A hollow reducer in a robot's forearm drive needs a belt pulley on its input end. That end is 32 mm across, with six M3 threads, 4.5 mm deep, on a 25.5 circle. A guard tube of 18 mm outside diameter, which doesn't turn with the pulley, passes through the middle. The belt has round teeth of 3 mm pitch, is 6 mm wide, and runs 1:1 from a 36-tooth motor pulley 39 mm away; its midline lies 4.75 mm beyond the reducer's end face. The motor pulley guides the belt only on the side away from the reducer. A bracket stands 16.5 mm from the end face. The pulley runs at 3,000 rpm with up to 0.8 N m; make 300 a year.

At 36 teeth and 3 mm pitch the pitch diameter is 34.4 mm, barely larger than the reducer's 32 mm end. There is no room for a hub, so the pulley bolts flat onto the end face with six screws through its toothed part.

A collar of 38 mm reaches 3 mm back over the reducer and centres the pulley there. It also stands 2.2 mm above the teeth and guides the belt on the side that the motor pulley leaves open. The other side stays plain, so the belt slips on from there.

The toothed face is 7.5 mm wide for the 6 mm belt. A 19 mm bore leaves 0.5 mm all round the tube. About 1.3 mm of metal remains between screw holes and tooth grooves; 0.8 N m is only 47 N at the belt, so that is enough. It is turned from 6061 bar, and the grooves are milled.

The part in CadQuery (millimetres):

```python
"""J4 input pulley."""

import math
import cadquery as cq

CLEAR = {3: 3.4, 4: 4.5, 5: 5.5, 6: 6.6}
CHAMFER = 0.3

# HOLLOW_17
bore, in_d, in_circle, in_m = 19, 32, 25.5, 3

# BELT_J4: the motor's pulley slides into the belt, which runs between its one flange and the other pulley's collar
pitch, teeth, face, land, groove, depth = 3, 36, 7.5, 0.38, 2, 1.28

pitch_radius = teeth * pitch / (2 * math.pi)
tip_radius = round(pitch_radius - land, 2)

# z = 0 on the reducer's input end; the teeth stand on a collar that centres on it.
start, collar = -3, 1

pulley = (
    cq.Workplane("XY", origin=(0, 0, start))
    .circle((in_d + 6) / 2)
    .extrude(collar - start)
    .edges("%CIRCLE")
    .chamfer(CHAMFER)
    .faces(">Z")
    .workplane()
    .circle(tip_radius)
    .extrude(face)
    .faces(">Z")
    .edges()
    .chamfer(CHAMFER)
)

# the bore, and the recess that fits over the input end
pulley = (
    pulley.faces(">Z")
    .workplane()
    .hole(bore)
    .faces("<Z")
    .workplane()
    .circle(in_d / 2)
    .cutBlind(start)
)
pulley = pulley.edges(cq.selectors.RadiusNthSelector(0)).chamfer(CHAMFER)
pulley = pulley.faces("<Z").edges(cq.selectors.RadiusNthSelector(0)).chamfer(CHAMFER)

# screw holes
pulley = (
    pulley.faces(">Z")
    .workplane(origin=(0, 0, 0))
    .polarArray(in_circle / 2, 0, 360, 6)
    .hole(CLEAR[in_m])
)

# A pulley's round-bottomed grooves, half a pitch off the x axis.
grooves = (
    cq.Workplane("XY", origin=(0, 0, collar))
    .polarArray(tip_radius - depth + 1.5 * groove, 180 / teeth, 360, teeth)
    .slot2D(3 * groove, groove)
    .extrude(face)
)

result = pulley.cut(grooves)
```
